- A folding drone arm turns on this part, by hand, a few times a day.
- Datum: the middle of the hinge, on its upright axis.
- The fixed fork has reamed 6 mm holes. Its cheeks reach from 10.5 to 17.5 mm above and below the datum.
- The arm's knuckle sits between them on two PTFE-lined bushes of 6 mm bore, centred 6.4 mm above and below.
- Worst load: 44 N of rotor lift, 347 mm away, tilts the arm with 15.3 N m. Assume that the arm's lock gives no help.
- It is fitted from above, and must come out in service without damage to the fork.
- Rain and grit, -20 to 50 °C. Needed: 40,000 a year.

With no help from the lock, the cheeks react with 15,300 / 28 = 546 N each. The bending moment at a bush is 546 x 7.6 = 4,150 N mm, which gives about 196 MPa in a 6 mm pin. Stainless 420 hardened to 45 HRC carries that several times over, resists rain and gives the PTFE lining a hard surface to run on.

At 40,000 a year the blank is cold-headed from wire, which forms the 9.5 x 1.5 mm head without cutting it from thicker bar. The shank is ground to 5.98 mm, a sliding fit in the reamed holes.

The head rests on the upper cheek. Below the lower one, a 5 mm groove, 0.8 mm wide, takes a standard E-clip, so the pin lifts out once the clip is off. The groove starts 0.05 mm outside the cheek and holds the end play to about 0.15 mm. It lies beyond the fork, where the pin no longer bends. A 0.4 mm chamfer leads the end through the bushes.

CAD program (build123d, mm):

```python
"""Hinge pin."""

from build123d import *

PIN_D = 6
BOSS_HALF = 17.5


def outline(plane, corners, radius=0):
    """A polygon; a third number at a corner is its own radius."""
    with BuildSketch(plane) as sketch:
        with BuildLine():
            Polyline(*[c[:2] for c in corners], close=True)
        make_face()
        for c in corners:
            if r := c[2] if len(c) > 2 else radius:
                fillet(sketch.vertices().sort_by_distance((c[0], c[1], 0))[0], r)
    return sketch.sketch


def turned(profile, axis=Axis.Z, mode=Mode.ADD):
    """Revolves (radius, z) corners about Z, or (x, radius) corners about X."""
    revolve(outline(Plane.XZ, profile), axis, mode=mode)


CLIP_Z = -BOSS_HALF - 0.85
PIN_END = -BOSS_HALF - 2.2
PIN_R, CLIP_BORE = PIN_D / 2 - 0.01, 5  # f7
PIN_PROFILE = [(0, PIN_END), (PIN_R - 0.4, PIN_END), (PIN_R, PIN_END + 0.4), (PIN_R, CLIP_Z), (CLIP_BORE / 2, CLIP_Z), (CLIP_BORE / 2, CLIP_Z + 0.8), (PIN_R, CLIP_Z + 0.8),
               (PIN_R, BOSS_HALF), (4.75, BOSS_HALF), (4.75, BOSS_HALF + 1.5), (0, BOSS_HALF + 1.5)]

with BuildPart() as pin:
    turned(PIN_PROFILE)

result = pin.part
```
